An instrument platform on a spacecraft tilts through 69° on this shaft, which turns in two ball bearings and carries a gear wheel and two side plates. Positions are from the outer face of bearing A, positive outward.

- Bearings 40 × 62 × 12 mm; outer faces at 0 (A) and −79.8 mm (B).
- Wheel: 40 mm bore, 3.5 mm deep, hub face at +0.5 mm on a shim that sets the bearing preload. One side plate lies on the wheel.
- The other side plate sits at −89.8 mm.
- A position sensor's ring, 46 mm bore and 7 mm wide, sits between B and that plate.
- Wheel and plates have a 22 mm opening, with holes for four M4 screws and two 5 mm dowels at 15.5 mm radius. The dowels lie opposite each other, the screws at 45° to them, in line at both ends.
- Torque 50 N m at stall. At launch, 6 kN across the shaft at +23 mm.
- Vacuum; 2 a year.

The two bearing seats must share one axis, so I turn both in one chucking, from 6061-T6. The shaft is 93.8 mm long with a 22 mm bore to match its neighbours. A 46 mm collar, 10 mm long, gives bearing B its shoulder, carries the sensor ring and offers a face for the far plate.

Next to the collar the seat is 40.01 mm, a press fit. The rest is 39.97 mm, so that ring A slides until the shim has set the preload, and is then bonded. The last 4 mm stand out and centre the wheel.

Two dowels at each end take the torque: 50 N m on 15.5 mm is 1.6 kN each, or 29 MPa on 11 mm of hole. Their holes are reamed with wheel and plates screwed on. The launch load acts 29 mm from the bearing's middle: 174 N m over about 4,900 mm³, holes deducted, is 36 MPa.

CAD program (CadQuery, mm):

```python
"""Cone shaft."""

import cadquery as cq

AXIS_D = 40
AXIS_BORE = 22
AXIS_SHOULDER = 46
AXIS_SEAT_W = 12
AXIS_SCREW_R = 15.5
AXIS_PILOT = 4
FORK_T = 15.88
FORK_GAP = 24
FORK_OUT = FORK_GAP + FORK_T
CONE_NECK = 10
PITCH = {3: 0.5, 4: 0.7, 5: 0.8, 6: 1, 8: 1.25}
LEAD_IN = 0.5
M5_OVER_10 = 0.01


def blind(d, depth):
    """A hole that ends in the drill's point."""
    return (
        cq.Workplane("XZ")
        .polyline([(0, 0), (d / 2, 0), (d / 2, -depth), (0, -depth - 0.3 * d)])
        .close()
        .revolve(360, (0, 0), (0, 1))
        .val()
    )


def tap(on, size, depth):
    """A blind thread over its deeper core hole."""
    core = blind(size - PITCH[size], depth + 3 * PITCH[size])
    return (
        on.polarArray(AXIS_SCREW_R, 45, 360, 4)
        .hole(size, depth)
        .polarArray(AXIS_SCREW_R, 45, 360, 4)
        .cutEach(lambda loc: core.moved(loc), True)
    )


def shaft_end(on):
    """Four screws, and two dowels that take the torque."""
    dowel = blind(4.98, 13)
    return (
        tap(on, 4, 13)
        .polarArray(AXIS_SCREW_R, 0, 360, 2)
        .cutEach(lambda loc: dowel.moved(loc), True)
    )


shoulder = -2 * FORK_OUT
shaft = (
    cq.Workplane("XY", origin=(0, 0, shoulder - CONE_NECK))
    .circle(AXIS_SHOULDER / 2)
    .extrude(CONE_NECK)
    .edges("%CIRCLE")
    .chamfer(LEAD_IN)
    # The ring at the shoulder is pressed on; the others slide on, and are bonded once the shim has set their preload.
    .faces(">Z")
    .workplane()
    .circle((AXIS_D + M5_OVER_10) / 2)
    .extrude(AXIS_SEAT_W)
    .faces(">Z")
    .workplane()
    .circle((AXIS_D - 0.03) / 2)
    .extrude(AXIS_PILOT - shoulder - AXIS_SEAT_W)
    .faces(">Z")
    .edges()
    .chamfer(LEAD_IN)
    .faces(">Z")
    .workplane()
    .hole(AXIS_BORE)
    .edges("%CIRCLE")
    .edges(cq.selectors.RadiusNthSelector(0))
    .chamfer(LEAD_IN)
)
shaft = shaft_end(shaft.faces(">Z").workplane())
shaft = shaft_end(shaft.faces("<Z").workplane())

result = shaft
```
